Please design the ring that shields the side of a 200 mm wafer chuck from argon plasma and sputtered metal. Heights are from the pedestal flange it stands on; angles run anticlockwise from the wafer's notch, seen from above.

- Chuck: aluminium, 194.6 mm across, top at 67.8 mm. At the notch, an R12 recess goes 1.5 mm into its edge, 7 mm down.
- Wafer: 200 mm, notch 1.0 mm deep. It must hide the ring's top and never touch it.
- Dowels: three, 4 mm, 6 mm proud, on a 206 mm circle at 70, 200 and 320 degrees. They set centre and angle.
- Cover ring: 15 N, underside at 57.1 mm, bored to suit, seat at least 8 mm wide.

The ring sees high vacuum and 20 to 400 °C, with the chuck cold or equally hot. It is fitted by hand. We need 200 a year.

Heat sets the fits. 316L stainless steel grows 0.67% by 400 °C, so the rim stops at 67.1 mm: its 0.45 mm rise still leaves 0.25 mm under the wafer. The 198 mm lip grows to 199.3 mm and stays covered by a centred wafer. The 195.3 mm bore keeps 0.15 mm of play when the aluminium chuck is equally hot.

At the notch the rim steps in by 1 mm, with a flute outside and a bulge inside, so its wall stays 1.35 mm at the top. Below the bulge the flute runs on, 0.5 mm deep, and thins the lip to 0.85 mm. The bulge is 5 mm high and fits the chuck's recess.

Three radial slots, 4.2 mm wide with flared mouths, centre the ring and let it grow. The 219 mm skirt encloses them and gives a 9.5 mm seat.

Only the top 14 mm of the bore is close; below, it opens by 2 mm a side, so a slightly tilted ring passes.

The ring is turned from hollow bar. Slots and notch are milled while the lip is thick, and the lip is turned last.

The part in FreeCAD (millimetres):

```python
"""Ring."""

import FreeCAD as App
import Part
from FreeCAD import Vector
from math import radians, sqrt, tan

CHUCK_D, CHUCK_H = 194.6, 67.8
CHUCK_PLAY = 0.7  # on the diameter; at 400 C an aluminium pedestal outgrows the ring by 0.55
WAFER_GAP = 0.7  # from the rim up to the wafer's back; at 400 C the ring is 0.45 taller
HEIGHT = CHUCK_H - WAFER_GAP
LIP_D, LIP_H = 198, 10  # 2 under a SEMI M1 wafer of 200, whose edge shades the rim
SKIRT_D, SKIRT_H = 219, HEIGHT - LIP_H
BORE_D = CHUCK_D + CHUCK_PLAY
BAND_H = 14  # the top of the bore, close round the chuck to keep plasma off its side
RELIEF, RELIEF_RAMP = 2, 28  # below the band the bore opens gently, so that a tilted ring doesn't bind
RELIEF_D = BORE_D + 2 * RELIEF
LEAD_IN = 2  # guides the foot over the chuck's edge
ROOT_R = 0.5  # at the root of the lip
SKIRT_CHAMFER, RIM_CHAMFER = 0.5, 0.2  # broken edges
NOTCH_DEPTH = 1  # SEMI M1 notch
NOTCH_R, NOTCH_H = 4, 3.5
FLUTE_R, FLUTE_DEPTH, FLUTE_H = 7, 0.5, LIP_H - ROOT_R
FLUTES = [(FLUTE_R, FLUTE_DEPTH, FLUTE_H), (NOTCH_R, NOTCH_DEPTH, NOTCH_H)]
BULGE_R = NOTCH_R + (LIP_D - BORE_D) / 2  # the rim keeps its width round the notch
BULGE_H, BLEND_R = 5, 5  # height with its 45 deg underside, and blend into the bore
NICK_ANGLE, NICK_DEPTH = 79, 0.5  # 90 deg sighting mark across the rim, measured from the notch
SLOT_ANGLES = 70, 200, 320  # from the notch
SLOT_W, SLOT_DEPTH = 4.2, 7  # for ISO 2338 dowels of 4 that stand 6 proud on a circle of 206
SLOT_END = 103.5  # from the axis to the centre of the round end
MOUTH_ANGLE, MOUTH_H = 30, 4.5  # tapered flanks, down which the ring slides home by its weight
MOUTH_W = SLOT_W + 2 * MOUTH_H * tan(radians(MOUTH_ANGLE))

ORIGIN, Z_AXIS = Vector(0, 0, 0), Vector(0, 0, 1)


def rim_opening():
    """The inner outline of the rim, with the bulge on +X."""
    bore_r = BORE_D / 2
    bulge = Vector(bore_r - NOTCH_DEPTH + BULGE_R, 0, 0)

    # Centre of the blend, tangent to the bore and to the bulge
    x = ((bore_r - BLEND_R) ** 2 - (BULGE_R + BLEND_R) ** 2 + bulge.x ** 2) / (2 * bulge.x)
    blend = Vector(x, sqrt((bore_r - BLEND_R) ** 2 - x ** 2), 0)
    start = blend * (bore_r / (bore_r - BLEND_R))
    end = blend + (bulge - blend) * (BLEND_R / (BULGE_R + BLEND_R))
    middle = blend + (start + end - blend * 2).normalize() * BLEND_R
    start2, middle2, end2 = [Vector(p.x, -p.y, 0) for p in (start, middle, end)]

    arcs = [
        Part.Arc(start, Vector(-bore_r, 0, 0), start2),
        Part.Arc(start2, middle2, end2),
        Part.Arc(end2, Vector(bore_r - NOTCH_DEPTH, 0, 0), end),
        Part.Arc(end, middle, start),
    ]
    return Part.Face(Part.Wire([arc.toShape() for arc in arcs]))


def slot_outline(width, z):
    """A slot along +X, open to the bore, with its round end at SLOT_END."""
    a = Vector(BORE_D / 2, -width / 2, z)
    b = Vector(SLOT_END, -width / 2, z)
    c = Vector(SLOT_END, width / 2, z)
    d = Vector(BORE_D / 2, width / 2, z)
    return Part.Wire([
        Part.makeLine(a, b),
        Part.Arc(b, Vector(SLOT_END + width / 2, 0, z), c).toShape(),
        Part.makeLine(c, d),
        Part.makeLine(d, a),
    ])


# Skirt, shoulder and lip
skirt_r, lip_r = SKIRT_D / 2, LIP_D / 2
root_start = Vector(lip_r + ROOT_R, 0, SKIRT_H)
root_end = Vector(lip_r, 0, SKIRT_H + ROOT_R)
root_mid = Vector(lip_r + ROOT_R * (1 - sqrt(0.5)), 0, SKIRT_H + ROOT_R * (1 - sqrt(0.5)))
skirt = Part.makePolygon([
    ORIGIN,
    Vector(skirt_r - SKIRT_CHAMFER, 0, 0),
    Vector(skirt_r, 0, SKIRT_CHAMFER),
    Vector(skirt_r, 0, SKIRT_H - SKIRT_CHAMFER),
    Vector(skirt_r - SKIRT_CHAMFER, 0, SKIRT_H),
    root_start,
])
root = Part.Arc(root_start, root_mid, root_end).toShape()
lip = Part.makePolygon([root_end, Vector(lip_r, 0, HEIGHT), Vector(0, 0, HEIGHT), ORIGIN])
section = Part.Face(Part.Wire(skirt.Edges + [root] + lip.Edges))
ring = section.revolve(ORIGIN, Z_AXIS, 360)

# Top of the bore, with the bulge
opening = rim_opening().translated(Vector(0, 0, HEIGHT))
ring = ring.cut(opening.extrude(Vector(0, 0, -BULGE_H)))

# Lead-in, relief, band and the bulge's underside
bore = Part.makePolygon([Vector(x, 0, z) for x, z in [
    (0, 0), (RELIEF_D / 2 + LEAD_IN, 0), (RELIEF_D / 2, LEAD_IN),
    (RELIEF_D / 2, HEIGHT - BAND_H - RELIEF_RAMP), (BORE_D / 2, HEIGHT - BAND_H),
    (BORE_D / 2, HEIGHT - BULGE_H), (BORE_D / 2 - BULGE_H, HEIGHT), (0, HEIGHT), (0, 0)]])
ring = ring.cut(Part.Face(bore).revolve(ORIGIN, Z_AXIS, 360)).removeSplitter()

# Stepped flute
for radius, depth, height in FLUTES:
    ring = ring.cut(Part.makeCylinder(radius, height, Vector(LIP_D / 2 - depth + radius, 0, HEIGHT - height)))
rim = max(ring.Faces, key=lambda f: f.CenterOfMass.z)
ring = ring.makeChamfer(RIM_CHAMFER, rim.Edges)

# Sighting nick
nick = Part.Face(Part.makePolygon([
    Vector(0, 0, HEIGHT - NICK_DEPTH),
    Vector(0, NICK_DEPTH, HEIGHT),
    Vector(0, -NICK_DEPTH, HEIGHT),
    Vector(0, 0, HEIGHT - NICK_DEPTH),
])).extrude(Vector(SKIRT_D / 2, 0, 0))
ring = ring.cut(nick.rotated(ORIGIN, Z_AXIS, NICK_ANGLE))

# Centring slots and their tapered mouths
slot = Part.Face(slot_outline(SLOT_W, 0)).extrude(Vector(0, 0, SLOT_DEPTH))
mouth = Part.makeLoft([slot_outline(MOUTH_W, 0), slot_outline(SLOT_W, MOUTH_H)], True, True)
for angle in SLOT_ANGLES:
    ring = ring.cut(slot.rotated(ORIGIN, Z_AXIS, angle))
    ring = ring.cut(mouth.rotated(ORIGIN, Z_AXIS, angle))

result = ring
Part.show(result)
```
